On an ankle trainer's tilt hub, a 16 mm round steel bar, this crank arm takes the head of a strut that holds up the foot end; each machine has two, so 400 are needed a year. From the hub's axis, with X along the calf toward the toes and Y square to it and up, the strut's M6 shoulder screw sits at X 36, Y −25; the face it seats on is 42 mm from the machine's middle, and the strut pushes in a plane at 47 mm with up to 850 N when it stands on its end stop. A 12 mm cross rod, 28.6 mm from the axis, sweeps past between 33.5° above X and 29.5° below it and must not be touched.

A straight arm from hub to screw would run through the cross rod's sweep. I lead it down to X 14, Y −35 first and then across, which passes the rod by about 1 mm at the end of the tilt.

It is laser cut from S355 plate, 15 mm wide and 8 thick. The screw is 44 mm from the axis, so the moment is at most 37 N m, and the section has 125 MPa. The strut also pushes 9 mm to one side of the plate's middle, which adds up to 48 MPa. Together that is about half the yield of 355. The 8 mm also gives the M6 screw its thread, so no nut is needed behind.

At the hub the plate ends in a saddle of 16 mm diameter for welding. Its thin tips are cut off square, as they would only burn away.

The model, in OpenSCAD:

```openscad
// Hub lug. A crank on the hub for a strut's head, bent round the cross rod.
// X and Y run from the hub's axis; Z = 0 is one face of the plate, not the machine's middle.

$fn = 96;

// in the calf frame
STRUT_HEAD = [36, -25];
HUB_LUG_KNEE = [14, -35];
HUB_LUG_W = 15;
HUB_LUG_T = 8;
HUB_D = 16;

bend_r = 0.7 * HUB_LUG_W;  // along the middle of the lug
hole_d = 6;

function heading(v) = atan2(v[1], v[0]);
function polar(r, a) = r * [cos(a), sin(a)];
function arc(centre, r, from, to, steps = 48) =
    [for (i = [0:steps]) centre + polar(r, from + (to - from) * i / steps)];

hub_leg = heading(HUB_LUG_KNEE);
head_leg = heading(STRUT_HEAD - HUB_LUG_KNEE);
bend_centre = HUB_LUG_KNEE
    - polar(bend_r * tan((head_leg - hub_leg) / 2), hub_leg)
    + polar(bend_r, hub_leg + 90);

module bent_bar() {
    polygon(concat(
        arc([0, 0], HUB_LUG_W / 2, hub_leg + 90, hub_leg + 270),
        arc(bend_centre, bend_r + HUB_LUG_W / 2, hub_leg - 90, head_leg - 90),
        arc(STRUT_HEAD, HUB_LUG_W / 2, head_leg - 90, head_leg + 90),
        arc(bend_centre, bend_r - HUB_LUG_W / 2, head_leg - 90, hub_leg - 90)
    ));
}

linear_extrude(HUB_LUG_T)
    difference() {
        bent_bar();
        circle(d = HUB_D);
        rotate(hub_leg)  // blunts the saddle's tips
            square([HUB_D / 2 + 2, HUB_D], center = true);
        translate(STRUT_HEAD)
            circle(d = hole_d);
    }
```
